The first tooth contact in a small servo happens here, at up to 20,000 rpm.

- Sits on a motor shaft with a straight knurl 0.84 mm over its crests and 1.3 mm long. It must hold by that knurl alone.
- Drives a moulded acetal wheel: 60 teeth, module 0.2, 20° pressure angle, profile shifted inward by 0.75 module, 12.18 mm over the tips, 1.0 mm wide, centres 6.8 mm apart, backlash 0.025 mm, half of it taken from each gear's teeth.
- The wheel's face starts 0.2 mm above the knurl's lower end when the wheel rests; its end float lets it rise another 0.2 mm.
- Reduction 7.5:1.
- Stall torque 3.2 mN·m.
- 50,000 a year. The shop's finest gear hob is module 0.3.

A 7.5:1 reduction from 60 teeth means 8 teeth. At module 0.2 the shop can't hob them, so the tooth form comes with drawn brass rod, and each pinion is only faced, drilled, chamfered and parted.

Eight standard teeth would be undercut. The profile is shifted outward by 0.75 module, giving 2.19 mm over the tips and 1.32 mm at the roots. That leaves 0.26 mm of brass round the bore. The tooth force at stall is small, 3.2 mN·m / 0.8 mm = 4 N.

The bore is 0.80 to 0.82 mm, so the knurl always bites by 0.02 to 0.04 mm. A 0.05 mm chamfer starts it on the shaft. The length of 1.3 mm covers the knurl and overlaps the resting wheel's whole face, with 0.2 mm to spare below and 0.1 mm above. Fully risen, the wheel stands 0.1 mm past the pinion's end and meshes over 0.9 mm.

CAD program (FreeCAD, mm):

```python
"""Motor pinion. Usually hobbed, but the finest hob is module 0.3, so it is cut from drawn pinion rod"""

import FreeCAD as App
import Part
from FreeCAD import Vector
from math import acos, cos, degrees, hypot, pi, radians, sin, sqrt, tan

LEAD_IN = 0.3
MESH_1 = (0.2, 8, 60, 6.8, 0.75, 2.19, 12.18)  # motor to first gear
PRESSURE_ANGLE, ROOT_CLEAR = 20, 0.25  # degrees, modules
BACKLASH = 0.025
PINION_FACE = 1.3
PINION_BORE = 0.8
PINION_LEAD_IN = 0.05


def polar(r, angle):
    return Vector(r * cos(radians(angle)), r * sin(radians(angle)), 0)


def turned(points, x=0.0, y=0.0):
    """The solid of a half section of (radius, z) points, about the upright through x, y."""
    outline = Part.makePolygon([Vector(r, 0, z) for r, z in points + points[:1]])
    body = Part.Face(outline).revolve(Vector(0, 0, 0), Vector(0, 0, 1), 360)
    return body.translated(Vector(x, y, 0))


def blind_hole(d, mouth, end, x=0.0, y=0.0, lead=LEAD_IN):
    """A hole from the height mouth to the height end, with a lead-in."""
    way = 1 if end > mouth else -1
    return turned([(0, mouth), (d / 2 + lead, mouth), (d / 2, mouth + way * lead), (d / 2, end), (0, end)], x, y)


def involute(angle):
    return tan(angle) - angle


def root_round(base_r, root_r, gap):
    """The radius at which a full round on the root circle meets the flanks. gap: half the space's angle at the base circle."""
    centre_r = root_r / (1 - sin(gap))
    if gap > 0 and centre_r * cos(gap) < base_r:  # inside the base circle the flanks are radial
        return centre_r * cos(gap)
    for _ in range(20):
        centre_r = root_r + base_r * (gap + involute(acos(base_r / centre_r)))
    return hypot(base_r, sqrt(centre_r**2 - base_r**2) - (centre_r - root_r))


def spline(points):
    curve = Part.BSplineCurve()
    curve.interpolate(points)
    return curve.toShape()


def teeth(z, module, count, shift, tip_r, root_r):
    """Involute teeth, one of them on +x, each thinned by half the backlash; the roots are full rounds, tangent to the flanks."""
    alpha = radians(PRESSURE_ANGLE)
    base_r = module * count / 2 * cos(alpha)
    at_base = (pi / 2 + 2 * shift * tan(alpha) - BACKLASH / 2 / module) / count + involute(alpha)
    foot_r = root_round(base_r, root_r, pi / count - at_base)
    radii = [foot_r + (tip_r - foot_r) * (k / 7) ** 1.5 for k in range(8)]
    flank = [(r, degrees(at_base - involute(acos(min(base_r / r, 1))))) for r in radii]
    step = 360 / count
    rising, falling = [polar(r, -half) for r, half in flank], [polar(r, half) for r, half in reversed(flank)]
    tooth = [
        spline(rising),
        Part.Arc(rising[-1], Vector(tip_r, 0, 0), falling[0]).toShape(),
        spline(falling),
        Part.Arc(falling[-1], polar(root_r, step / 2), polar(foot_r, step - flank[0][1])).toShape(),
    ]
    outline = Part.Wire([edge.rotated(Vector(0, 0, 0), Vector(0, 0, 1), k * step) for k in range(count) for edge in tooth])
    return Part.Face(outline).translated(Vector(0, 0, z))


def pinion_teeth(z, mesh):
    module, count, _, centres, shift, pinion_d, wheel_d = mesh
    return teeth(z, module, count, shift, pinion_d / 2, centres - wheel_d / 2 - ROOT_CLEAR * module)


pinion = pinion_teeth(0, MESH_1).extrude(Vector(0, 0, PINION_FACE))
pinion = pinion.cut(blind_hole(PINION_BORE, 0, PINION_FACE, lead=PINION_LEAD_IN))

result = pinion
Part.show(result)
```
